A toy's gear train needs the left half of its closed, greased housing, 100,000 a year, with textile fibre all round it. Measured from the crankshaft's axis at the seam, two gear axes and a motor stand 12.5, 25 and 37.5 mm above; the wheels are 20.8 mm across, the upper one 11.5 to 14.5 mm from the seam and the middle one 7.5 to 10.5, and their fixed 2 mm pins reach out of the other half to 18.3 and 14.3 mm, while the motor (20 mm round, 15 across its flats) reaches to 7 mm. The other half brings 2.4 mm dowels, 4.5 long, at 16.3 mm back and 3 and 33 up, and screw bosses at 16.3 forward (11 and 41 up) and 16.3 back (21 up); outside, the toy's wall starts at 21.5 mm, with a 7.1 mm hole on the 3.5 mm crankshaft and a 4.1 mm one 7 forward and 30 up, a crank's hub turns with the shaft from 23.4 mm outward, and the shaft can push sideways with 225 N.

This is a box full of aligned bores, so I mould it in ABS, 1.5 mm thick, with every bore along the draw. The shaft runs in a 3.6 mm bore, 3 mm long, in a boss that stands in the toy's wall: 225/(3.5 × 3) = 21 MPa, about half of what ABS takes. A second, 4 mm peg stops the case turning.

The gear pins sit 3.6 mm deep in 2.05 mm bores. The dowels are 4.5 mm long, so they line the halves up before the pins arrive. The middle pin's boss would touch the upper wheel's teeth; a flat on it leaves 0.31 mm at the tightest point. That boss is also cored from outside, to keep its wall even. Ribs cradle the motor and stop its face at 7.05 mm. Dowel holes and screw holes sit in lugs outside the walls, clear of the wheels.

The part in FreeCAD (millimetres):

```python
"""Left gear case. x runs outward from the seam, y back and z up; the crankshaft's axis lies at y = 0, z = 79."""

import math
import FreeCAD as App
import Part
from FreeCAD import Vector

WALL, DRAFT, RIB_DRAFT = 1.5, 1, 0.6
PLAY, LEAD = 0.2, 0.3  # between moulded pieces that move; the chamfer that leads a peg into its bore
CRANK = (0, 79)
CRANK_X = (23.4, 28, 30.2)
CENTRES = 12.5
GEAR_PLAY = 0.1
SECOND_GEAR, FIRST_GEAR, MOTOR = [(0, CRANK[1] + k * CENTRES) for k in (1, 2, 3)]
WHEEL_WIDTH = 3  # of the wheel on each gear
GEAR_X = {FIRST_GEAR: 11.5, SECOND_GEAR: 7.5}
GEAR_PIN_D, GEAR_PIN_LENGTH, GEAR_PIN_BACK = 2, 18, 11.2
WHEEL_ROOM_D = 21.5  # what the case leaves free round a wheel's teeth
MOTOR_FACE = 7
MOTOR_D = 20
MOTOR_FLATS = 15
SHAFT_D = 3.5
CASE_X, CASE_Y, CASE_TOP = 20, 13.2, 129
CASE_LUGS, CASE_DOWELS = [(-16.3, 90), (-16.3, 120), (16.3, 100)], [(16.3, 82), (16.3, 112)]
LUG, DOWEL_D = 2, 2.4
CASE_BOSS_D, CASE_PEG, CASE_PEG_D = 7, (-7, 109), 4
CLUTCH_HUB = -6
COLLAR = 1.2
SPRING_FITTED = 8
TORSO_X = 23


def peg(at, d, start, end, draft=0, lead=0):
    """A round boss, pin or hole; lead chamfers its end."""
    base, way = Vector(start, *at), Vector(math.copysign(1, end - start), 0, 0)
    high = abs(end - start)
    if draft:
        solid = Part.makeCone(d / 2, d / 2 - high * math.tan(math.radians(draft)), high, base, way)
    else:
        solid = Part.makeCylinder(d / 2, high, base, way)
    if lead:
        solid = solid.makeChamfer(lead, [e for e in solid.Edges if abs(e.CenterOfMass.x - end) < 1e-4])
    return solid


def mouth(at, d, start, way):
    """The lead-in of a bore that runs that way from start."""
    return peg(at, d + 2 * LEAD, start, start + way * (LEAD + 0.1), 45)


def bar(u, v, start, end, draft=RIB_DRAFT):
    """A rib or a pocket that covers the spans u and v at its start."""
    (y0, y1), (z0, z1) = sorted(u), sorted(v)
    sections = []
    for x, inset in ((start, 0), (end, abs(end - start) * math.tan(math.radians(draft)))):
        corners = [
            Vector(x, y0 + inset, z0 + inset),
            Vector(x, y1 - inset, z0 + inset),
            Vector(x, y1 - inset, z1 - inset),
            Vector(x, y0 + inset, z1 - inset),
        ]
        sections.append(Part.makePolygon(corners + corners[:1]))
    return Part.makeLoft(sections, True, True)


def span(middle, size):
    return middle - size / 2, middle + size / 2


def slot(a, b, d, start, end, draft=0):
    """A slot or a web with round ends about a and b."""
    sections = []
    for x, inset in ((start, 0), (end, abs(end - start) * math.tan(math.radians(draft)))):
        p, q = Vector(x, *a), Vector(x, *b)
        along = (q - p).normalize() * (d / 2 - inset)
        across = Vector(1, 0, 0).cross(along)
        sections.append(Part.Wire([
            Part.LineSegment(p + across, q + across).toShape(),
            Part.Arc(q + across, q + along, q - across).toShape(),
            Part.LineSegment(q - across, p - across).toShape(),
            Part.Arc(p - across, p - along, p + across).toShape(),
        ]))
    return Part.makeLoft(sections, True, True)


def case_outline(x, inset):
    y, top, r = CASE_Y - inset, CASE_TOP - inset, 3 - inset
    axis = CRANK[1]
    bulge = r * (1 - math.sqrt(0.5))
    return Part.Wire([
        Part.Arc(Vector(x, -y, axis), Vector(x, 0, axis - y), Vector(x, y, axis)).toShape(),
        Part.LineSegment(Vector(x, y, axis), Vector(x, y, top - r)).toShape(),
        Part.Arc(Vector(x, y, top - r), Vector(x, y - bulge, top - bulge), Vector(x, y - r, top)).toShape(),
        Part.LineSegment(Vector(x, y - r, top), Vector(x, r - y, top)).toShape(),
        Part.Arc(Vector(x, r - y, top), Vector(x, bulge - y, top - bulge), Vector(x, -y, top - r)).toShape(),
        Part.LineSegment(Vector(x, -y, top - r), Vector(x, -y, axis)).toShape(),
    ])


def case_form(inset=0):
    high = CASE_X - inset
    end_inset = inset + high * math.tan(math.radians(RIB_DRAFT))
    return Part.makeLoft([case_outline(0, inset), case_outline(high, end_inset)], True, True)


inner = CASE_X - WALL
part = case_form()
part = part.multiFuse([slot((y, z), (y - math.copysign(3, y), z), 5.2, 0, LUG, DRAFT) for y, z in CASE_LUGS + CASE_DOWELS]).removeSplitter()
part = part.cut(case_form(WALL))
part = part.cut([peg(at, 2.5, 0, LUG) for at in CASE_LUGS])
# two dowels line the halves up before the gear pins reach their seats
for at in CASE_DOWELS:
    part = part.cut([peg(at, DOWEL_D + 0.05, 0, LUG), mouth(at, DOWEL_D + 0.05, 0, 1)])

# crankshaft bearing, and the pegs that stand in the toy's wall
bosses = [peg(CRANK, 7.2, inner, SPRING_FITTED - CLUTCH_HUB + COLLAR + PLAY, DRAFT)]
for at, d in ((CRANK, CASE_BOSS_D), (CASE_PEG, CASE_PEG_D)):
    bosses.append(peg(at, d + 2, CASE_X, TORSO_X - WALL - 0.05))
    bosses.append(peg(at, d, TORSO_X - WALL - 0.05, CRANK_X[0] - PLAY, lead=LEAD))
part = part.multiFuse(bosses).removeSplitter()
part = part.cut([
    peg(CRANK, SHAFT_D + GEAR_PLAY, CASE_X, TORSO_X + 1),
    peg(CRANK, SHAFT_D + 1.4, 0, CASE_X + 0.2, DRAFT, lead=LEAD + 0.1),
    peg(CASE_PEG, 2.2, inner, TORSO_X - 1, DRAFT),
])

# seats of the gear pins
for at, x in GEAR_X.items():
    end, floor = x + WHEEL_WIDTH + PLAY, x - GEAR_PIN_BACK + GEAR_PIN_LENGTH + 0.1
    part = part.fuse(peg(at, 4.4, inner, end, RIB_DRAFT)).removeSplitter()
    if floor + WALL < inner:
        part = part.cut(peg(at, 2.2, CASE_X, floor + WALL, DRAFT))
    part = part.cut([peg(at, GEAR_PIN_D + 0.05, end, floor), mouth(at, GEAR_PIN_D - 0.1, end, 1)])

# the second pin's boss has a flat where the first wheel passes it
flat = FIRST_GEAR[1] - WHEEL_ROOM_D / 2
part = part.cut(bar(span(0, 6), (flat, flat + 1), GEAR_X[SECOND_GEAR] + WHEEL_WIDTH, GEAR_X[FIRST_GEAR] + WHEEL_WIDTH + 1))

# cradle of the motor
ribs = []
for way in (-1, 1):
    for rise in (-3.5, 3.5):
        ribs.append(bar((way * 9.1, way * (CASE_Y - 1)), span(MOTOR[1] + rise, 1.2), inner, 0))
        ribs.append(bar((way * 7.6, way * 10), span(MOTOR[1] + rise, 1.4), inner, MOTOR_FACE + 0.05))
part = part.multiFuse(ribs).removeSplitter()
motor_room = peg(MOTOR, MOTOR_D + 0.15, 0, MOTOR_FACE + 0.05, 0.1).common(bar(span(0, 2 * CASE_Y), span(MOTOR[1], MOTOR_FLATS), 0, inner, 0))
part = part.cut(motor_room)
part = part.multiFuse([bar(span(way * 4.5, 1.4), (MOTOR[1] + MOTOR_FLATS / 2 - 0.1, CASE_TOP - 1), inner, 0) for way in (-1, 1)]).removeSplitter()

result = part
Part.show(result)
```
